Belt pulleys in a plotter turn on 4 mm shafts, and this part holds each shaft in two flanged ball bearings, 8 mm outside, 3 mm long, with a 9.2 × 0.6 mm flange. The shaft's axis lies 14 mm above the flat face of a 24 mm wide beam.

In four places per machine the pulley, 15 mm in diameter and 15.5 mm long, runs between the bearings. There the bracket is held by M4 button-head screws (7.6 mm heads) that may sit anywhere along a slot directly under the shaft. In the fifth place it is held by two M4 screws 16 mm apart, square to the shaft, and the belt passes 21 mm outside the bracket, where its two runs pull towards the beam with up to 69 N each. This beam ends 4 mm past the screws on the belt's side. The yearly need is 10,000.

Two bearings in line, with a pulley between them, suggest a U of sheet. At 10,000 a year I stamp and bend it in a progressive die from 1.9 mm 5052-H32, which bends well.

The legs are 28 mm apart outside and 24.2 mm inside, so the pulley has room at both ends. Bending never leaves two holes truly in line, so the bearing seats are reamed together afterwards, to 7.99 mm for a light press fit. Each has a 0.3 mm lead-in on the outside, where the bearing enters, and is masked during anodising.

With the belt outside, the nearer bearing takes up to 2 × 69 × 48 / 26 = 255 N. It acts in the plane of the leg, which is 24 mm wide.

The base is the weaker part. Past the beam's edge it carries this force as a cantilever. If it also had the diagonal holes of the legs' rings, three holes would leave 12.6 mm of its width 5 mm from the middle: 255 × 8 × 6 / (12.6 × 1.9²) = 269 MPa. 5052-H32 yields at about 190 MPa, so that base would stay bent. I therefore pierce only the four holes that the screws need. The highest stress is then 4.5 mm from the middle, where one hole leaves 21.2 mm: 255 × 8.5 × 6 / (21.2 × 1.9²) = 170 MPa. The margin is small. In the softest sheet of this temper, which yields at 160 MPa, the skin would just begin to give, but the full thickness gives only at 1.5 times the moment that starts this. A plate between base and beam would leave more margin, but would lift the axis above its 14 mm.

Under the shaft the base holes sit 6 mm from the middle. A screw head then ends at 9.8 mm, just short of the bend, which begins at 10.2 mm. Two more, at 8 mm square to the shaft, serve the fifth place. Further 4.1 mm holes on an 8 mm radius ring each seat, with 1.95 mm of metal between. The lowest hole of each ring ends only 0.15 mm above the bend, which would pull it out of shape, so these two are pierced after bending.

The model, in build123d:

```python
"""U bracket. The base lies on z = 0; the bearing seats (MF84ZZ) are in line along y."""

import math
from build123d import *

GRID = 8
HOLE = 4.1
SHEET = 1.9  # the stock nearest to 2 mm
BEND_R = SHEET
SHEET_CORNER = 2
U_W, U_SPAN, U_H = 24, 28, 26
AXLE_RISE = 14
U_FOOT_SCREW = 6  # nearer than the ring, so that the heads clear the bends
RING = [(GRID * math.cos(math.radians(a)), GRID * math.sin(math.radians(a))) for a in range(0, 360, 45)]
U_BASE_HOLES = [(-GRID, 0), (GRID, 0), (0, -U_FOOT_SCREW), (0, U_FOOT_SCREW)]  # no more, since the base overhangs its beam in the fifth place
LEAD_IN = 0.3
BEARING_D = 8
BEARING_SEAT = BEARING_D - 0.01
UP = (0, 0, 1)


def at(x, y, z, z_dir=UP, x_dir=None):
    return Location(Plane((x, y, z), x_dir=x_dir, z_dir=z_dir))


with BuildPart() as bracket:
    with BuildSketch(Plane.YZ) as profile:
        Rectangle(U_SPAN, U_H, align=(Align.CENTER, Align.MIN))
        with Locations((0, SHEET)):
            Rectangle(U_SPAN - 2 * SHEET, U_H, align=(Align.CENTER, Align.MIN), mode=Mode.SUBTRACT)
        fillet(profile.vertices().group_by(Axis.Y)[1], BEND_R)
        fillet(profile.vertices().group_by(Axis.Y)[0], BEND_R + SHEET)
    extrude(amount=U_W / 2, both=True)
    fillet(bracket.edges().filter_by(Axis.Y).group_by(Axis.Z)[-1], SHEET_CORNER)
    with BuildSketch():
        with Locations(*U_BASE_HOLES):
            Circle(HOLE / 2)
    extrude(amount=SHEET, mode=Mode.SUBTRACT)
    with BuildSketch(Plane.XZ):
        with Locations(*[(x, AXLE_RISE + z) for x, z in RING]):
            Circle(HOLE / 2)
    extrude(amount=U_SPAN / 2, both=True, mode=Mode.SUBTRACT)
    with Locations(*[at(0, s * U_SPAN / 2, AXLE_RISE, (0, s, 0)) for s in (-1, 1)]):
        CounterSinkHole(BEARING_SEAT / 2, BEARING_D / 2 + LEAD_IN, 2 * SHEET, 90)

result = bracket.part
```
